Two rods tie together the end stop of a robot's lifting shaft. They stand on opposite sides of the shaft, on a 47 mm circle, between a bridge below and a head plate above, whose facing surfaces must be 190 mm apart. Each rod is held by one M4 screw at each end, reaching 8 mm into it at the bottom and 10 mm at the top.

When the shaft overruns upward at full speed it hits the head with about 3.2 kN, shared by both rods. A collar 36 mm across runs up and down between them and must never touch. The head plate's ears are 9 mm wide. The rods move with the forearm, so keep them light. Indoors, under a cover; 400 a year.

Each rod takes 1.6 kN in tension. Drawn 6061-T6 bar of 8 mm fits under the 9 mm ears and leaves 1.5 mm to the collar, and its outside needs no machining. It is faced to 190 mm and tapped from each end in a collet.

The weakest section is where the thread has been cut: 50.3 − 12.6 = 37.7 mm² bears 42 MPa, a small part of what the alloy holds. Steel would add weight for nothing.

The M4 threads are 11.5 mm deep, which takes the longer screw with a little to spare, so both ends can be the same and the rod can't be fitted the wrong way round. Length is the one size to watch: the two rods must match, or the head will sit askew.

The part in build123d (millimetres):

```python
"""Stop rod."""

import math
from build123d import *

LIFT_DOWN, LIFT_UP = 122, 31  # travel to the rubber stops; 150 of it is used
PITCH = {3: 0.5, 4: 0.7, 5: 0.8, 6: 1, 16: 2, 32: 1.5}
RUNOUT = 3  # pitches drilled past a blind thread
THREAD = dict(bottom=8, panel=7.5, rim=7.5, rail=10, nose=10, spline=7.5, cap=9.5, motor=8.2, hub=10.8, screw=8, post=9, earth=8, bar=14, rod=11.5)  # depths of blind threads
POINT = 140  # drill point
COLLAR_H = 13
BUFFER_T = 12
ROD_D = 8
ROD_L = LIFT_DOWN + LIFT_UP + COLLAR_H + 2 * BUFFER_T
UP = (Align.CENTER, Align.CENTER, Align.MIN)


def top(points, z):
    """Places on a face that looks up."""
    return [Location((x, y, z)) for x, y in points]


def under(points, z):
    """Places on a face that looks down."""
    return [Location((x, y, z), (180, 0, 0)) for x, y in points]


def turned(profile):
    """A solid about z from its half section, as (radius, z)."""
    with BuildPart(mode=Mode.PRIVATE) as part:
        with BuildSketch(Plane.XZ):
            with BuildLine():
                Polyline(*profile, close=True)
            make_face()
        revolve(axis=Axis.Z)
    return part.part


def cut(tool, places):
    with Locations(*places):
        add(tool, mode=Mode.SUBTRACT)


def point(d):
    return d / 2 / math.tan(math.radians(POINT / 2))


def tapped(places, m, depth):
    """Blind threads, with the tap drill's hole beyond them."""
    core, deep = m - PITCH[m], depth + RUNOUT * PITCH[m]
    cut(turned([(0, 0), (m / 2, 0), (m / 2, -depth), (core / 2, -depth), (core / 2, -deep), (0, -deep - point(core))]), places)


with BuildPart() as rod:
    Cylinder(ROD_D / 2, ROD_L, align=UP)
    tapped(under([(0, 0)], 0) + top([(0, 0)], ROD_L), 4, THREAD["rod"])

result = rod.part
```
